A motor's rear ball bearing is its fixed one, and your part keeps the outer ring in its seat. The push is 222 N toward the rear. Take the housing's hub face as zero and the shaft as centre.

The ring is 35 across and stands 0.15 proud of the face. Inside a diameter of 29.6 come the bearing's seal and inner ring, which must stay free, and a shaft circlip 21.5 across that turns with the shaft. Three M3 threads lie at radius 21.2, at 8, 128 and 248 degrees. Their screws also clamp a thin steel cup on top of your part.

Three hexagon standoffs, 5 across flats, seat on the housing at the same radius, at 68, 188 and 308 degrees. Two 2 mm dowels rise at radius 20.3, at 45 and 225 degrees. None of these five may be touched. 30,000 a year.

Because the ring stands 0.15 proud, a flat plate screwed over it bears on the ring and never on the housing first. The plate must then flex without taking a set, so I blank it from hard spring steel, 1.5 thick. Its screws stand only 3.7 mm outside the ring's edge, and each takes 222 / 3 = 74 N of the push, besides its own clamping.

The bore is 29, so the plate covers the ring's face right in to 29.6. It lies over the edge of the bearing's recessed seal without touching it, and leaves the circlip 3.75 mm.

The disc is 50 across. Three notches 6.3 wide, open to the rim, let the standoffs through with about 0.25 mm at their corners, and 2.5 holes clear the dowels. The standoffs can thus seat on the casting itself, and the retainer's flexing does not tilt what they carry.

The part in CadQuery (millimetres):

```python
"""Bearing retainer. Notched round the standoffs, which seat on the housing.

z = 0 is its rear face, 1.65 behind the hub face; +Z points to the motor's front, and the face at z = 1.5 bears on the ring.
Angles run anticlockwise as seen from the front. The dowel holes let it fit only this way up.
"""

import math
import cadquery as cq

M3_HOLE = 3.4
HUB_SCREW_R = 21.2
RETAINER_ANGLES = (8, 128, 248)
STANDOFF_ANGLES = (68, 188, 308)
LOCATOR_R = 20.3
LOCATOR_ANGLES = (45, 225)
LOCATOR_CLEAR = 2.5
RETAINER_D = 50
RETAINER_BORE = 29
RETAINER_T = 1.5
STANDOFF_CLEAR = 6.3


def polar(radius, degrees):
    return radius * math.cos(math.radians(degrees)), radius * math.sin(math.radians(degrees))


def notched_disc(d, thickness, circle, angles, wide, corner=1.5):
    """A disc with round-ended notches, open to the rim."""
    notches = (
        cq.Workplane("XY")
        .polarArray(circle + 5, angles[0], 360, len(angles))
        .slot2D(10 + wide, wide)
        .extrude(thickness)
    )
    return (
        cq.Workplane("XY")
        .circle(d / 2)
        .extrude(thickness)
        .cut(notches)
        .edges("|Z")
        .filter(lambda e: math.hypot(e.Center().x, e.Center().y) > d / 2 - 0.01 and abs(e.Center().y) > 0.01)
        .fillet(corner)
    )


LOCATORS = [polar(LOCATOR_R, a) for a in LOCATOR_ANGLES]

retainer = (
    notched_disc(RETAINER_D, RETAINER_T, HUB_SCREW_R, STANDOFF_ANGLES, STANDOFF_CLEAR, 1)
    .faces(">Z")
    .workplane(origin=(0, 0, 0))
    .hole(RETAINER_BORE)
    .pushPoints([polar(HUB_SCREW_R, a) for a in RETAINER_ANGLES])
    .hole(M3_HOLE)
    .pushPoints(LOCATORS)
    .hole(LOCATOR_CLEAR)
)

result = retainer
```
